A mower's petrol engine drives a generator by one SPZ belt. Design the pulley on the engine's crankshaft.

Measured down from the crankshaft's shoulder:

- The belt's middle runs at 11 mm.
- The blade adapter's end face is at 22 mm. Its bolt clamps adapter and pulley against the shoulder with about 28 kN.

Other interfaces and duty:

- Shaft 25 mm, shoulder 32 mm across, key 8 × 7 mm.
- The engine turns at 3,200 rpm and the generator should turn at about 4,100. Its pulley has a datum diameter of 70 mm.
- The generator takes 3.5 N m.
- The engine is lowered with this pulley fitted, through a 108 mm hole.
- Damp and dusty space. 600 a year.

The speeds ask for a datum diameter of 70 × 4,100 / 3,200 = 90 mm. That makes the outside 94 mm, which passes the 108 mm hole with 7 mm all round. At this diameter the SPZ groove has a 38 degree angle; it is 9.7 mm wide at the rim and 11 mm deep.

The pulley is also a spacer in the blade's clamped stack, so it is a solid disc exactly 22 mm wide, with the groove in its middle. On the shoulder's ring, less chamfer and keyway, 28 kN gives about 110 MPa, which steel carries.

Generator torque at the crankshaft is 3.5 × 90 / 70 = 4.5 N m, only 360 N on the key. Strength leaves the choice open, so I take free-cutting 11SMnPb30, which turns quickly. The bore and groove are turned, the 8 mm keyway is broached 3.3 mm deep, and zinc plating protects it from damp.

The part in FreeCAD (millimetres):

```python
"""Engine pulley. The origin is on the shaft's axis in the groove's middle, 11 mm below the crankshaft's shoulder; z points up."""

import math
import FreeCAD as App
import Part
from FreeCAD import Vector

CRANKSHAFT_D = 25
CRANK_KEY = (8, 7, 63, 3.3)
PULLEY_D, PULLEY_W, GROOVE = (94, 74), 22, (9.7, 11)  # engine's and generator's; SPZ groove to ISO 4183: width, depth
GROOVE_ANGLE = (38, 34)  # ISO 4183: the narrower one up to a datum diameter of 80


def spun(profile):
    """A half section through (r, z), to revolve about z."""
    points = [Vector(u, 0, z) for u, z in profile]
    return Part.Face(Part.makePolygon(points + points[:1]))


def groove_half(depth, angle):
    return GROOVE[0] / 2 - depth * math.tan(math.radians(angle / 2))


d = PULLEY_D[0]
angle = GROOVE_ANGLE[0]
bore = CRANKSHAFT_D
key = CRANK_KEY

r, a, end = d / 2, bore / 2, PULLEY_W / 2
half = [(a, end - 0.5), (a + 0.5, end), (r - 0.5, end), (r, end - 0.5), (r, GROOVE[0] / 2), (r - GROOVE[1], groove_half(GROOVE[1], angle))]
wheel = spun(half + [(u, -z) for u, z in half[::-1]]).revolve(Vector(0, 0, 0), Vector(0, 0, 1), 360)
keyway = Part.makeBox(a + key[3], key[0], PULLEY_W, Vector(0, -key[0] / 2, -end))

result = wheel.cut(keyway)
Part.show(result)
```
